This plate carries a wet cloth, 2.5 mm thick, under the rear of a floor robot of 155 mm radius. Measure from the floor under the robot's centre, y forward. It slides on from behind, under a container whose underside is at z 7 in the middle and z 16.5 outside x ±86; behind y -106 it is at z 16.5 from x ±35 outward. The container is 192 mm wide, flares behind y -96 and has a gap of 0.6 mm at each side. Beyond the gap the robot's own underside is at z 9 out to a radius of 134 mm, and slopes up from there to z 17.5 at the edge. Two rails, tops at z 9, reach out to x ±92.5 between y -105 and -80. Water drips from a valve at (-45, -72) and must wet both halves alike. Posts at (±41.4, -119.6) are for two spring clips, which pivot at (±49, -128) on 2.9 mm screws. The cloth hangs on four hook patches, 37 x 16 mm. The cloth may carry 3.4 N, and its drag, about 2 N, pulls the plate backward. 50,000 a year.

The cloth needs a flat, stiff back close to the floor, so the plate is an ABS moulding with a 2.6 mm floor whose underside lies at z 2; that presses the cloth by 0.5 mm. It is about 260 mm wide and 113 mm deep. Hooks reach over the rails with 0.2 mm of play. Each hook has a window in the floor beneath it, through which the mould's steel forms its underside without a slide. Ribs stop 0.2 mm under the container and pass the cloth's load to it. A gutter, 3 mm wide and 0.8 mm deep, leads the water first to the centre line and then to two 4.5 mm holes at x ±45, so both branches are equally long. At the sides the rim rises to z 13.8 to fill most of the step; it is cored from below, with 1.6 mm walls. Shallow recesses place the hook patches.

The model, in CadQuery:

```python
"""Mop plate."""

import math
import cadquery as cq

DRAFT = 1
STEEP = 0.6
REAR_R = 155
PILOT = 2.3
BIN_LOW = 7
SUMP_HALF = 86
CHIN_HALF = 35
DRIP_AT = (-45, -72)
MOP_Z, MOP_T, MOP_RIM, MOP_FRONT, MOP_NOTCH_X, MOP_NOTCH_Y = 2, 2.6, 13.8, -52, (38.3, 68), -111
MOP_RIB_ANGLES, MOP_RAIL_Y, MOP_GATE, MOP_HOLE = (-33, -39, -46, -54, -62), (-105, -84), (0, -107), (45, -64)
MOP_BEARERS = [(20, -128, -80), (60, -104, -56), (80, -104, -56)]  # x, and from y to y
CLIP_AT = (49, -128)
CLIP_Z = (5.9, 10.7)
CLIP_POST = (41.4, -119.6)
CLIP_STOP = (46.3, -121.6)
CLIP_SPRING_Y = -140
CLIP_SPRING_X = (38.2, 47.5)
PATCH_SIZE, PATCHES = (37, 16), [(0, -70, 0), (0, -136, 0), (101, -75, -38), (-101, -75, 38)]


def polar(r, angle):
    return r * math.cos(math.radians(angle)), r * math.sin(math.radians(angle))


def rect(x0, x1, y0, y1):
    return [(x0, y0), (x1, y0), (x1, y1), (x0, y1)]


def lean(height, angle=STEEP):
    return abs(height) * math.tan(math.radians(angle))


def prism(points, z0, z1):
    """The convex outline at z0, extruded up to z1; it narrows on the way by the draft."""
    return cq.Workplane("XY", origin=(0, 0, z0)).polyline(points).close().extrude(z1 - z0, taper=DRAFT)


def flared(points, z0, z1):
    """The convex outline at z0, extruded up to z1; it widens on the way by the draft."""
    return (
        cq.Workplane("XY", origin=(0, 0, -z1))
        .polyline(points)
        .close()
        .offset2D(lean(z1 - z0, DRAFT), "intersection")
        .extrude(z1 - z0, taper=DRAFT)
        .mirror("XY")
    )


def rod(d, z0, z1, at=(0, 0), taper=STEEP):
    """A cone of diameter d at z0, which narrows toward z1."""
    return cq.Workplane(obj=cq.Solid.makeCone(d / 2, d / 2 - lean(z1 - z0, taper), z1 - z0, cq.Vector(*at, z0)))


def hole(d, z0, z1, at=(0, 0)):
    return cq.Workplane("XY", origin=(*at, z0)).circle(d / 2).extrude(z1 - z0)


def boss(d, tip, root, at):
    """A boss of diameter d at its tip, which widens toward its root."""
    return rod(d, tip, root, at, -STEEP)


def both(tool):
    """The right-hand feature and its left-hand twin."""
    return tool.union(tool.mirror("YZ"))


MOP_HOOK = [(94, MOP_Z + MOP_T), (96.1, MOP_Z + MOP_T), (96, BIN_LOW + 4.2), (SUMP_HALF + 0.15, BIN_LOW + 4.2), (SUMP_HALF + 0.15, BIN_LOW + 2.2), (93.9, BIN_LOW + 2.2)]


def mop_window():
    y0, y1 = MOP_RAIL_Y[0] - 7.5, MOP_RAIL_Y[1] + 2
    return (
        cq.Workplane("XY")
        .box(94 - SUMP_HALF, y1 - y0, top + 1, centered=(True, True, False))
        .edges("|Z")
        .fillet(1.5)
        .translate(((SUMP_HALF + 94) / 2, (y0 + y1) / 2, 0))
    )


def mop_notch():
    """The clip's recess, with a seat for its spring in the slanting wall; the rim stops the clip's tail."""
    (n0, n1), y = MOP_NOTCH_X, CLIP_SPRING_Y
    z0, z1 = MOP_Z - 1, MOP_RIM - 1.8
    slanting = [(38.2, -145.6), (60, -145.6), (60, -116.1), (44.2, -116.1)]
    return (
        prism(rect(44, n1, -160, MOP_NOTCH_Y), z0, z1)
        .union(prism(rect(n0, n1, -122, MOP_NOTCH_Y), z0, z1))
        .union(prism(slanting, z0, z1))
        .union(prism(rect(CLIP_SPRING_X[0] - 0.1, 43, y - 2, y + 2.8), z0, z1))
    )


top, roof, n1 = MOP_Z + MOP_T, MOP_RIM - 1.8, MOP_NOTCH_X[1]
px, py = CLIP_POST

# the plan: a round rear, slanting ends and two tabs at the front
plan = [(124, MOP_FRONT), (-124, MOP_FRONT), (-133, -100), (-133, -170), (133, -170), (133, -100)]
tab = [(99.5, -42), (96.5, -62), (121.5, -62), (118.5, -42)]
plate = (
    prism(plan, MOP_Z, MOP_RIM)
    .intersect(rod(2 * REAR_R, MOP_Z, MOP_RIM, taper=DRAFT))
    .union(both(prism(tab, MOP_Z, MOP_RIM)))
)

# the floor, with the rims left standing
rim = (
    prism(rect(n1, 140, -170, -74), top, 21)
    .cut(rod(2 * (REAR_R - 8), top, 21, taper=-DRAFT))
    .union(prism(rect(CHIN_HALF + 0.6, n1 + 2, -170, MOP_NOTCH_Y + 2), top, 21))
)
pocket = cq.Workplane("XY", origin=(0, -90, top)).box(300, 180, 20 - top, centered=(True, True, False))
plate = plate.cut(pocket.cut(both(rim)))

# the hollows between the ribs of the rim
ring = rod(2 * (REAR_R - 1.6), MOP_Z - 1, roof, taper=DRAFT).cut(rod(2 * (REAR_R - 6.4), MOP_Z - 1, roof, taper=-DRAFT))
for a0, a1 in zip(MOP_RIB_ANGLES, MOP_RIB_ANGLES[1:]):
    low, high = a1 + 0.3, a0 - 0.3
    wedge = prism([polar(100, low), polar(220, low), polar(220, high), polar(100, high)], MOP_Z - 1, roof)
    plate = plate.cut(both(ring.intersect(wedge)))

# the clips' recesses, bosses and stops
plate = (
    plate.cut(both(mop_notch()))
    .cut(both(flared([(35, -123.8), (35, -135.4), (38.4, -135.4), (40.7, -123.8)], top, 20)))
    .cut(both(flared(rect(px - 2.1, px + 2.1, py - 2.1, -105), top, 20)))
    .union(both(boss(7.6, CLIP_Z[1] + 0.2, roof + 1, CLIP_AT)))
    .union(both(hole(5.9, CLIP_Z[0] - 0.2, roof, CLIP_AT)))
    .union(both(boss(2.4, CLIP_Z[0] + 1.5, roof + 1, CLIP_STOP)))
    .cut(both(hole(PILOT, 0, 20, CLIP_AT)))
    .cut(both(mop_window()))
    .cut(both(hole(4.5, 0, top + 1, MOP_HOLE)))
)

for x, y0, y1 in MOP_BEARERS:  # they bear under the container
    plate = plate.union(both(prism(rect(x - 0.8, x + 0.8, y0, y1), top - 1, BIN_LOW - 0.2)))

hook = (
    cq.Workplane("XZ", origin=(0, MOP_RAIL_Y[1], 0))
    .polyline(MOP_HOOK)
    .close()
    .extrude(MOP_RAIL_Y[1] - MOP_RAIL_Y[0])
)
plate = plate.union(both(hook))

# from the valve to the middle, and on to both holes
gutter = (
    cq.Workplane("XY", origin=(0, 0, top - 0.8))
    .moveTo(DRIP_AT[0] / 2, DRIP_AT[1])
    .slot2D(-DRIP_AT[0] + 3, 3)
    .extrude(1.8)
    .moveTo(0, (DRIP_AT[1] + MOP_HOLE[1]) / 2)
    .rect(3, MOP_HOLE[1] - DRIP_AT[1])
    .extrude(1.8)
    .moveTo(0, MOP_HOLE[1])
    .slot2D(2 * MOP_HOLE[0] + 3, 3)
    .extrude(1.8)
)
plate = plate.cut(gutter)

# the dimple round the gate
dimple = (
    cq.Workplane("XZ", origin=(*MOP_GATE, 0))
    .polyline([(2.2, MOP_Z - 1), (4, MOP_Z - 1), (4, MOP_Z), (3, MOP_Z + 0.5), (2.2, MOP_Z + 0.5)])
    .close()
    .revolve(360, (0, 0, 0), (0, 1, 0))
)
plate = plate.cut(dimple)

for x, y, angle in PATCHES:
    patch = (
        cq.Workplane("XY", origin=(0, 0, MOP_Z - 1))
        .rect(PATCH_SIZE[0] + 1.4, PATCH_SIZE[1] + 1.4)
        .extrude(1.5)
        .rotate((0, 0, 0), (0, 0, 1), angle)
        .translate((x, y, 0))
    )
    plate = plate.cut(patch)

result = plate
```
